For launch, the ribs of an umbrella antenna fold forward, and their tips must be caught and kept apart. Heights count from the deck that carries this piece.
- 45 aluminium tips, 10 mm across, at a pitch of 7.5 degrees. The places at 0, 120 and 240 degrees are empty.
- They swing in from outside and come to rest 157 mm from the axis, measured to their inner side. They reach 9 mm height. On the way they may be 8 mm off to either side.
- A cord round the tips, 3 mm below this piece, presses them inward with up to 60 N each.
- Deck: 296 mm across, with four M5 screws on a 274 mm circle, at 45, 135, 225 and 315 degrees. They pass up through this piece and hold a housing on top of it. M8 screw heads, 13 mm across, stand 131 mm out at 0, 120 and 240 degrees.
- Two cord cutters hang below at 120 and 240 degrees, each on two M4 screws 159 and 168 mm out.
- No lubricant. One a year.

Tips that arrive from outside need notches that open outward. I use a ring with 45 of them, each 11 mm wide at the bottom for a 10 mm tip. The bottoms lie at 157 mm, so they are also the stop for the folded ribs.

Each notch flares by 22 degrees a side and is about 22 mm wide at the rim. The pitch there is 22.9 mm, so the teeth between end almost in points, and a tip that comes in 8 mm off still slides into its own notch.

Acetal lets aluminium slide dry and doesn't scratch it. The 60 N a tip is little for it.

The ring is 350 mm outside and 248 inside. Its 25 mm thickness takes M4 threads 18 mm deep for the cutters. Three recesses inside clear the M8 heads. For one piece a year it is milled from plate, held on tape, and a groove is then cut round the outside, which splits the teeth into two rows.

The model, in CadQuery:

```python
"""Tip cradle. Its pointed teeth, in two rows, gather the noses of the folded ribs. For launch a cord round the noses, just below the ring, holds each in its notch."""

import math
import cadquery as cq

FOCAL, VERTEX_Z, RIM_R = 1100, 1250, 1500
PLACES, STRUTS = 48, 3
PITCH = 360 / PLACES
RIB_PLACES = [k for k in range(PLACES) if k % (PLACES // STRUTS)]
RIB_D = 20
RIB_START_R, RIB_STRAIGHT, RIB_KNOTS, RIB_LINK = 456, 45, (820, 1150, 1470), 30
TIP_NOSE = 22
TIP_NOSE_D = 10
HINGE_R, HINGE_Z, FOLD = 440, 1250, 78
HEAD_SCREW_R = (114, 131)
CRADLE_RING, NOTCH_W, NOTCH_FLARE, CRADLE_GROOVE = (248, 350, 25), 11, 22, (6, 3.5)
RELEASE_R = 168
RELEASE_SCREWS = [(-9, 0), (0, 0)]
RELEASE_ANGLES = (120, 240)
FEED_POST_R = 137


def sin(a):
    return math.sin(math.radians(a))


def cos(a):
    return math.cos(math.radians(a))


def tan(a):
    return math.tan(math.radians(a))


def polar(r, a):
    return (r * cos(a), r * sin(a))


def circle_of(r, count, start=0):
    return [polar(r, start + k * 360 / count) for k in range(count)]


def rotated(point, a):
    """The point, turned about the origin."""
    return cq.Vector(point.x * cos(a) - point.y * sin(a), point.x * sin(a) + point.y * cos(a))


def slope(r):
    return math.degrees(math.atan(r / (2 * FOCAL)))


def behind(r, depth):
    """The point that lies depth behind the paraboloid, along its normal at r."""
    return cq.Vector(r + depth * sin(slope(r)), VERTEX_Z + r * r / (4 * FOCAL) - depth * cos(slope(r)))


def rolled(start, heading, knots, straights):
    """A plane path through the knots, straights and arcs by turns: its end and its last heading."""
    at = start
    for knot, straight in zip(knots, straights):
        at = at + cq.Vector(polar(straight, heading))
        chord = knot - at
        half = math.degrees(math.atan2(chord.y, chord.x)) - heading
        at, heading = knot, heading + 2 * half
    return at + cq.Vector(polar(straights[-1], heading)), heading


CLEAR = {3: 3.4, 4: 4.5, 5: 5.5, 6: 6.6, 6.35: 7.1, 8: 9, 10: 11, 12: 13.5, 16: 17.5}


def make_ring(inner_d, outer_d, height):
    """A plain ring; here it cuts the groove."""
    return cq.Workplane("XY").circle(outer_d / 2).circle(inner_d / 2).extrude(height)


def spun(points, angles):
    """The points, repeated at each of the azimuths."""
    return [rotated(cq.Vector(point), a) for a in angles for point in points]


def shifted(points, x, y=0):
    return [(u + x, v + y) for u, v in points]


HINGE = cq.Vector(HINGE_R, HINGE_Z)
RIB_START = behind(RIB_START_R, RIB_D / 2) - HINGE
RIB_HEADING = slope(RIB_START_R + RIB_STRAIGHT / 2)
RIB_END, RIB_END_HEADING = rolled(RIB_START, RIB_HEADING, [behind(r, RIB_D / 2) - HINGE for r in RIB_KNOTS],
                                  (RIB_STRAIGHT, RIB_LINK, RIB_LINK, (RIM_R - RIB_KNOTS[-1]) / cos(slope(RIM_R))))
FEED_POSTS = circle_of(FEED_POST_R, 4, 45)
FOLDED_NOSE = HINGE + rotated(RIB_END + rotated(cq.Vector(TIP_NOSE, TIP_NOSE_D / 2), RIB_END_HEADING), FOLD)

x, y = polar(NOTCH_W / 2, 90 + NOTCH_FLARE)
flared = y + 20 * tan(NOTCH_FLARE)
notch = (
    cq.Workplane("XY")
    .moveTo(x, y)
    .lineTo(x + 20, flared)
    .lineTo(x + 20, -flared)
    .lineTo(x, -y)
    .threePointArc((-NOTCH_W / 2, 0), (x, y))
    .close()
    .extrude(CRADLE_RING[2])
    .translate((FOLDED_NOSE.x + NOTCH_W / 2, 0, 0))
)

cradle = make_ring(*CRADLE_RING)
for k in RIB_PLACES:
    cradle = cradle.cut(notch.rotate((0, 0, 0), (0, 0, 1), k * PITCH))

groove = make_ring(CRADLE_RING[1] - 2 * CRADLE_GROOVE[1], CRADLE_RING[1] + 2, CRADLE_GROOVE[0])
cradle = (
    cradle
    .pushPoints(circle_of(HEAD_SCREW_R[1] - 5, STRUTS)).circle(13).cutBlind(CRADLE_RING[2])
    .cut(groove.translate((0, 0, (CRADLE_RING[2] - CRADLE_GROOVE[0]) / 2)))
    .pushPoints(FEED_POSTS).circle(CLEAR[5] / 2).cutBlind(CRADLE_RING[2])
    .pushPoints(spun(shifted(RELEASE_SCREWS, RELEASE_R), RELEASE_ANGLES)).circle(4 / 2).cutBlind(18)
)

result = cradle
```
